Protect the tip of a quadcopter's arm and give it a foot to land on.

Datum: motor axis at the arm's underside, x outboard, y along the body, z up. The arm is 5.5 mm thick. Its tip has corners (x, y, radius) at (-6.7, -13.4, 8), (6.5, -11.2, 11), (13.6, 1.5, 11), (6.2, 11, 7), (6.9, 20.9, 1), (-7, 12.5, 26) and (-13.9, -3.3, 8). The arm runs inboard between the first and the last.

The motor stands on top, threaded for four M3 x 10 screws that come from below at (±8, 0) and (0, ±8), with heads of 5.7 mm. The motor must stay tight whatever the guard does. Elsewhere on the aircraft screw heads hang down to z = -5.65 and must not touch the ground. One foot may take the whole 9 N weight, and crashes on concrete are normal. 6,000 a year of this hand.

It has to give on impact and spring back, so I mould it in TPU. A 1.3 mm wall follows the arm's tip over its full 5.5 mm height, on a 2 mm floor, and starts about 11 mm inboard of the motor.

The foot is a round boss under the motor axis. It reaches 7.5 mm below the arm, which keeps the lowest screw heads 1.85 mm off flat ground. It is cored from above and keeps a 2.5 mm sole, to avoid a thick lump in the mould.

TPU creeps under a screw head. So the screws at (±8, 0) pass through 6 mm holes and clamp the motor on bare arm. Only the pair at (0, ±8) hold the guard, through 1.5 mm of TPU at the bottom of 6 mm pockets. They still reach 3 mm into the motor's thread.

The part in FreeCAD (millimetres):

```python
"""Left guard. Round the rear left and the front right arm's tip, with the foot under the motor.

Drawn in place on the rear left arm: the origin is the aircraft's centre at ground level,
so the motor axis stands at x = 83, y = 69.5 and the arm's underside lies at z = 7.5.
"""

import math
import FreeCAD as App
import Part
from FreeCAD import Vector

MOTOR_X, MOTOR_Y = 83, 69.5
ARM_ANGLE = math.degrees(math.atan2(MOTOR_Y, MOTOR_X))
BOTTOM_T = 2.5
ARM_T = 5.5
BOTTOM_Z = 5
ARM_Z = BOTTOM_Z + BOTTOM_T
MIDDLE_Z = ARM_Z + ARM_T
M3_CLEAR = 3.2
ROOT_X = 11.5
MOTOR_PCD = 16  # standard 16 x 16 motor foot, four M3
GUARD_WALL, GUARD_FLOOR, GUARD_FROM, GUARD_SEAT = 1.3, 2, 97, 6


def outline(points):
    """A flat shape from its corners (x, y) or (x, y, radius)."""
    corners = [Vector(p[0], p[1], 0) for p in points]
    starts, ends, arcs = [], [], []
    for i, corner in enumerate(corners):
        radius = points[i][2] if len(points[i]) > 2 else 0
        if not radius:
            starts.append(corner)
            ends.append(corner)
            arcs.append(None)
            continue
        back = (corners[i - 1] - corner).normalize()
        ahead = (corners[(i + 1) % len(corners)] - corner).normalize()
        half = back.getAngle(ahead) / 2
        start = corner + back * (radius / math.tan(half))
        end = corner + ahead * (radius / math.tan(half))
        middle = corner + (back + ahead).normalize() * (radius / math.sin(half) - radius)
        starts.append(start)
        ends.append(end)
        arcs.append(Part.Arc(start, middle, end).toShape())

    edges = []
    for i, arc in enumerate(arcs):
        if arc:
            edges.append(arc)
        edges.append(Part.LineSegment(ends[i], starts[(i + 1) % len(starts)]).toShape())
    return Part.Face(Part.Wire(edges))


def on_arm(along, across=0, *radius):
    """A point of the rear left arm; across counts toward the aircraft's side."""
    c, s = math.cos(math.radians(ARM_ANGLE)), math.sin(math.radians(ARM_ANGLE))
    return (along * c + across * s, along * s - across * c, *radius)


def turned(profile):
    """The half section (radius, z) of a round piece, ready to revolve."""
    return outline(profile).rotated(Vector(0, 0, 0), Vector(1, 0, 0), 90)


MOTOR_HOLES = [(MOTOR_X + x * MOTOR_PCD / 2, MOTOR_Y + y * MOTOR_PCD / 2) for x, y in ((1, 0), (0, 1), (-1, 0), (0, -1))]
POST_LOBE = [on_arm(31.5, -8.8, 4), (14.5, 33, 3.5)]


def arm_outline():
    # The roots of a front and a rear arm meet at the waist
    return outline([(ROOT_X, 0.1), (16.7, 0.1), (16.7, 5.15, 10), on_arm(94.5, 6, 8), (89.5, 58.3, 11), (96.6, 71, 11), (89.2, 80.5, 7), (89.9, 90.4, 1),
                    (76, 82, 26), on_arm(95.5, -6.4, 8), *POST_LOBE, (8.3, 32.5, 3), (8.3, 25, 3), (ROOT_X, 21.5, 3)])


base = ARM_Z - GUARD_FLOOR
height = Vector(0, 0, MIDDLE_Z - base)
guard = arm_outline().makeOffset2D(GUARD_WALL).translated(Vector(0, 0, base)).extrude(height)
tip = outline([on_arm(GUARD_FROM, 30), on_arm(140, 30), on_arm(140, -30), on_arm(GUARD_FROM, -30)])
guard = guard.common(tip.translated(Vector(0, 0, base)).extrude(height))
guard = guard.makeChamfer(0.6, [e for e in guard.Edges if e.CenterOfMass.z < base + 0.01])

foot = turned([(0, 0), (3.5, 0, 4), (6.5, 3.2, 5), (10.4, base), (0, base)])
foot = foot.translated(Vector(MOTOR_X, MOTOR_Y, 0)).revolve(Vector(MOTOR_X, MOTOR_Y, 0), Vector(0, 0, 1), 360)
guard = guard.fuse(foot).removeSplitter()
guard = guard.cut(arm_outline().translated(Vector(0, 0, ARM_Z)).extrude(Vector(0, 0, ARM_T)))

for x, y in MOTOR_HOLES[1::2]:
    guard = guard.cut(Part.makeCylinder(M3_CLEAR / 2, MIDDLE_Z + 2, Vector(x, y, -1)))
    guard = guard.cut(Part.makeCylinder(3, GUARD_SEAT, Vector(x, y, 0)))
for x, y in MOTOR_HOLES[::2]:
    # two screws pass through and clamp the motor on the bare arm; the other two hold the guard
    guard = guard.cut(Part.makeCylinder(3, MIDDLE_Z + 2, Vector(x, y, -1)))
guard = guard.cut(Part.makeCone(2.5, 3.2, ARM_Z - 2.5, Vector(MOTOR_X, MOTOR_Y, 2.5)))  # cored out

result = guard.removeSplitter()
Part.show(result)
```
